Four of these guide the sprung cradle of a robot's drive unit up and down; with 16 in each robot, 960 are needed a year. Each hangs from a plate and carries the side forces of driving and braking.

Heights are measured from the underside of the sliding bar in its lowest position:
- The bar is 60 high, with a 25 mm plain bush in a 28 mm bore; the bush ends 5 below the bar's top. It may rise 16 mm, and must then meet a hard stop.
- A washer with a 10.5 mm hole, screwed on from below, holds the bar at 0.
- The plate's underside is at 155. It has a recess of 35 mm diameter, 4 deep, with a 17.5 mm hole above it.
- A coil spring of 38 mm inner diameter stands round it from 60 to 155.
- Side force: up to 2 kN at height 30.
- Grit and salt water; no lubrication.

The bush sets the sliding diameter, 24.92 mm. Carried on up to the plate, a post that thin would see 2,000 N x 125 mm / 1,519 mm3 = 165 MPa at its root, and leave little wall round a screw. So it thickens to 34.96 above the bar, which still clears the spring by 1.5 mm. The root then sees about 60 MPa, and so does the thin part at the step.

The step lies at 76 mm: 60 for the bar and 16 of travel. Its shoulder is the hard stop, so no further piece is needed. The top enters the recess by 4 mm, which makes the post 159 long.

It is turned from heat-treated 42CrMo4, with an M16 thread on top and an M10 below. Grinding and hard chrome give the dry bush a smooth surface that resists salt.

The step's inner corner has a radius of 1 mm. A sharp corner would raise the 60 MPa there threefold or more, a grinding wheel couldn't finish it, and chrome would hardly reach into it. The radius holds the peak to about twice as much, some 125 MPa, which the heat-treated steel bears well even under chrome. It is 26.92 mm across at the shoulder, which clears the bar's 28 mm bore by 0.54 mm all round, and at the hard stop the bush ends 4 mm short of it.

The model, in CadQuery:

```python
"""Post. Hangs from the top plate. Its shoulder is the bump stop; a washer under z = 0 is the droop stop."""

import cadquery as cq

BAR_H = 60
BAR_TOP = 120
BAR_LOW = BAR_TOP - BAR_H
POST_D = 35
POST_SEAT = 4
POST_THREAD = 28
POST_FILLET = 1  # in the corner under the shoulder; it clears the bar's bore
GUIDE_D = 25
GUIDE_PLAY = 0.08
BUMP = 16
TOP_Z = 215
POST_L = TOP_Z + POST_SEAT - BAR_LOW
POST_SLIDE = BAR_H + BUMP
PILOT_PLAY = 0.04
GUIDE_THREAD = 22
PITCH = {3: 0.5, 4: 0.7, 5: 0.8, 6: 1, 8: 1.25, 10: 1.5, 12: 1.75, 16: 2}
LEAD_IN = 0.5


def tapped(part, face, d, depth):
    """Blind threads, drilled three pitches deeper."""
    part = part.faces(face).workplane().hole(d, depth)
    return part.faces(face).workplane().hole(round(d - PITCH[d] + 0.01, 1), depth + 3 * PITCH[d])


d, root = GUIDE_D - GUIDE_PLAY, POST_D - PILOT_PLAY
post = (
    cq.Workplane("XY")
    .circle(d / 2)
    .extrude(POST_SLIDE)
    .faces(">Z")
    .workplane()
    .circle(root / 2)
    .extrude(POST_L - POST_SLIDE)
)
post = post.edges("%CIRCLE").edges(cq.selectors.RadiusNthSelector(0)).edges(">Z").fillet(POST_FILLET)
post = post.faces("<Z").edges().chamfer(2 * LEAD_IN)
post = post.faces(">Z").edges().chamfer(LEAD_IN)
post = tapped(post, ">Z", 16, POST_THREAD)
post = tapped(post, "<Z", 10, GUIDE_THREAD)

result = post
```
